Please design the centre piece that joins six arms and three legs of a 7 kg multirotor. Datum: pan axis, z = 0 in the arms' plane.

- Arms every 60° from −90°. Each has a 10 mm spigot from radius 16 to 30, then a 20 mm tube between two plates, 24.2 mm over both, which begin at radius 33.5. Countersunk M4 screws cross it at radius 54.5 from both sides.
- Deck on top at z = 12, 2 mm thick: M2.5 screws at radius 22 on the arms' bearings; M3 studs, 8 long from the deck's upper face, at radius 33, at ±60° and ±120°.
- Underside at z = −8, with a bonded ring of 26.95 mm diameter on the axis.
- Legs at 60°, 180° and 300°, 40° below level, their axes leaving the underside at radius 36. Each has an M5 stud, 7 long, and an 8 mm shoulder that needs a full seat.

Each arm lifts 27 N at radius 500. A landing brings about 4 N m into a leg's root. We need 50 a year.

Six arms and three sloping legs must line up in one piece, so I mill it from a 6061 disc, 20 mm high. Each arm gets a fork with a 24.3 mm slot, 0.1 mm more than the plates, and a 10 mm bore for its spigot. Between the spigot's middle and the screws lie 31.5 mm, so 27 N at radius 500 becomes 27 x 477 / 31.5 = 409 N at the screws, 205 N on each lug. A lug is 3.35 mm thick and 20 high, which keeps its bending near 15 MPa. The countersinks are 2.5 mm deep and leave 0.85 mm of wall.

A leg meets the underside at 40°, so its shoulder would touch on one edge only. I sink an 8.6 mm spot face 5 mm along each axis; an 8 mm shoulder needs 4 / tan 40° = 4.8 mm for a full ring. The M5 threads are 8.5 mm deep for the 7 mm studs. A 27 mm bore takes the ring with room for adhesive.

The part in CadQuery (millimetres):

```python
"""Hub."""

import cadquery as cq
from math import cos, hypot, radians, sin, tan

ARM_ANGLES = [-90 + 60 * k for k in range(6)]
HUB_LOW, HUB_TOP = -8, 12
HUB_CORE, HUB_WEB, HUB_LUG = 30, 40.5, 65  # to a slot's floor, to the flat between two arms, to a lug's end
HUB_SLOT, HUB_OVER_LUGS, HUB_CORNER = 24.3, 31, 3.2
HUB_BORE = 27
SPIGOT_D = 10
BOLT_RADIUS, BOLT_HOLE, BOLT_SINK = 54.5, 4.2, 9.2
LEG_ANGLES = [60, 180, 300]
LEG_ROOT = 36
LEG_SLOPE = 40
LEG_D = 5
SOCKET_SEAT = -5
SOCKET_SPOT = 8.6
SOCKET_DRILL = 10
DECK_SCREW_RADIUS = 22
CORNER_ANGLES = [60, 120, 240, 300]
DAMPER_RADIUS = 33
DAMPER_DEPTH = 8


def polar(radius, angle):
    return radius * cos(radians(angle)), radius * sin(radians(angle))


def point(d):
    """Length of a twist drill's point."""
    return d / 2 / tan(radians(59))


def drilled(d, depth):
    """The room of a blind hole that goes down from z = 0."""
    profile = [(0, 0), (d / 2, 0), (d / 2, -depth), (0, -depth - point(d))]
    return cq.Workplane("XZ").polyline(profile).close().revolve(360, (0, 0), (0, 1))


def turn(body, angle):
    return body.rotate((0, 0, 0), (0, 0, 1), angle)


def on_leg(angle, along):
    """A place on a leg's axis: z points down the leg, y lies level across it."""
    return (
        cq.Location((0, 0, 0), (0, 0, 1), angle)
        * cq.Location((LEG_ROOT, 0, HUB_LOW), (0, 1, 0), 90 + LEG_SLOPE)
        * cq.Location((0, 0, along))
    )


def corner_radius(edge):
    """How far an upright edge stands from the hub's axis."""
    return hypot(edge.Center().x, edge.Center().y)


# a hexagon with six forked arms at its corners
height = HUB_TOP - HUB_LOW
arm = cq.Workplane("XY", origin=(0, 0, HUB_LOW)).box(HUB_LUG, HUB_OVER_LUGS, height, centered=(False, True, False))
slot = cq.Workplane("XY", origin=(HUB_CORE, 0, HUB_LOW)).box(HUB_LUG, HUB_SLOT, height, centered=(False, True, False))
hub = turn(
    cq.Workplane("XY", origin=(0, 0, HUB_LOW)).polygon(6, 2 * HUB_WEB / cos(radians(30))).extrude(height),
    30,
)
for a in ARM_ANGLES:
    hub = hub.union(turn(arm, a))
for a in ARM_ANGLES:
    hub = hub.cut(turn(slot, a))
hub = hub.edges("|Z").filter(lambda e: corner_radius(e) > BOLT_RADIUS).fillet(1)
hub = hub.edges("|Z").filter(lambda e: corner_radius(e) < BOLT_RADIUS).fillet(HUB_CORNER)
hub = hub.cut(cq.Workplane("XY", origin=(0, 0, HUB_LOW)).circle(HUB_BORE / 2).extrude(height))

spigot = cq.Workplane("YZ").circle(SPIGOT_D / 2).extrude(HUB_CORE)
for a in ARM_ANGLES:
    hub = hub.cut(turn(spigot, a))

for a in ARM_ANGLES:
    for s in (-1, 1):
        across = cq.Vector(*polar(s, a + 90), 0)
        side = cq.Plane(across * (HUB_OVER_LUGS / 2), cq.Vector(*polar(1, a), 0), across)
        hub = (
            hub.copyWorkplane(cq.Workplane(side))
            .pushPoints([(BOLT_RADIUS, 0)])
            .cskHole(BOLT_HOLE, BOLT_SINK, 90, depth=5)
        )

# M2.5, through to the spigot's bore
hub = hub.cut(
    cq.Workplane("XY", origin=(0, 0, HUB_TOP))
    .pushPoints([polar(DECK_SCREW_RADIUS, a) for a in ARM_ANGLES])
    .circle(1.25)
    .extrude(-HUB_TOP)
)

damper = drilled(3, DAMPER_DEPTH)  # M3
for a in CORNER_ANGLES:
    hub = hub.cut(damper.translate((*polar(DAMPER_RADIUS, a), HUB_TOP)))

spot = cq.Workplane("XY").circle(SOCKET_SPOT / 2).extrude(15)
socket = spot.union(drilled(LEG_D, SOCKET_DRILL))  # M5
for a in LEG_ANGLES:
    hub = hub.cut(cq.Workplane(obj=socket.val().moved(on_leg(a, SOCKET_SEAT))))

result = hub
```
